Once its latch lets go, a drive tray's front lever should swing out by itself and stay out. It turns 42 degrees on an upright 2.5 mm pin. The spring goes round that pin, in 6.9 mm of height between two parts of the lever, and through a notch 5.2 mm wide. For one end there is a fixed face 6.1 mm behind the pin's axis, reaching 6.5 mm to the right of it. For the other there is the lever's own back, 6.5 mm ahead of the axis when shut and free to 14 mm on the right. The tray sits in indoor air, and 200,000 springs are needed a year.

A torsion coil fits the space round the pin. It is bent from 0.6 mm stainless 301 spring wire, which needs no coating indoors.

The coil has a mean diameter of 4.2 mm. That is 4.8 mm outside, so it passes the notch, and 3.6 mm inside, so it can tighten without gripping the pin. About 7.3 turns at 0.8 mm pitch stand 6.5 mm high in the 6.9 mm available.

A 6.6 mm leg rests on the fixed face and an 11.4 mm leg on the lever's back. Shutting the lever winds the coil tighter. The rate is about 193,000 x 0.6⁴ / (64 x 4.2 x 7.8) = 12 N·mm per radian, so the torque changes by only 9 N·mm over 42 degrees. The program draws the spring as it sits with the lever shut, with 62 degrees between its legs. Wound to that shape it would not push the lever at all, so it must be made with 134 degrees between the free legs: 7.13 turns at 4.32 mm mean diameter, which is 4.9 mm outside and still passes the notch. The coil is then still wound up by 30 degrees when the lever stands open, and gives 6 N·mm there and 15 N·mm when shut. That bends the wire to about 790 MPa, less than half its strength of some 1,900 MPa.

CAD program (FreeCAD, mm):

```python
"""Lever spring, drawn as it sits with the lever shut, not free. The pin's axis stands at LEVER_AT; +X is right, +Y to the rear and +Z up."""

import math

import FreeCAD as App
import Part
from FreeCAD import Vector

BOSS_Y = 14.6
GRILLE_T = 2
LEVER_AT = Vector(-47, 8.5, 0)
TORSION_WIRE, TORSION_R, TORSION_PITCH, TORSION_TURNS, TORSION_Z = 0.6, 2.1, 0.8, 7, 4.5
LEG_ANGLES = 40, -22  # to the fixed face, to the lever's back
TORSION_ANGLE = 360 * TORSION_TURNS + 180 + LEG_ANGLES[1] - LEG_ANGLES[0]


def direction(angle):
    return Vector(math.cos(math.radians(angle)), math.sin(math.radians(angle)), 0)


def helix(t):
    """The point at the fraction t of the coil."""
    turned = TORSION_ANGLE * t
    rise = Vector(0, 0, TORSION_Z + TORSION_PITCH * turned / 360)
    return LEVER_AT + rise + direction(LEG_ANGLES[0] + 90 + turned) * TORSION_R


ways = [direction(angle) for angle in LEG_ANGLES]


def torsion_wire():
    """The leg on the fixed face, the coil, and the leg on the lever's back."""
    seats = BOSS_Y - TORSION_WIRE / 2 * ways[0].x, GRILLE_T + TORSION_WIRE / 2 * ways[1].x
    tips = [helix(end) + ways[end] * ((seats[end] - helix(end).y) / ways[end].y) for end in (0, 1)]
    coil = Part.BSplineCurve()
    coil.interpolate([helix(i / 90) for i in range(91)])
    knots = coil.getKnots()
    coil.setPole(2, helix(0) - ways[0] * ((knots[1] - knots[0]) / 3))
    coil.setPole(coil.NbPoles - 1, helix(1) - ways[1] * ((knots[-1] - knots[-2]) / 3))
    return Part.makeLine(tips[0], helix(0)), coil.toShape(), Part.makeLine(helix(1), tips[1])


legs_and_coil = torsion_wire()
wire = Part.Wire(list(legs_and_coil))

start = legs_and_coil[0].Vertexes[0].Point
profile = Part.Wire([Part.Circle(start, ways[0] * -1, TORSION_WIRE / 2).toShape()])

result = wire.makePipeShell([profile], True, False)
Part.show(result)
```
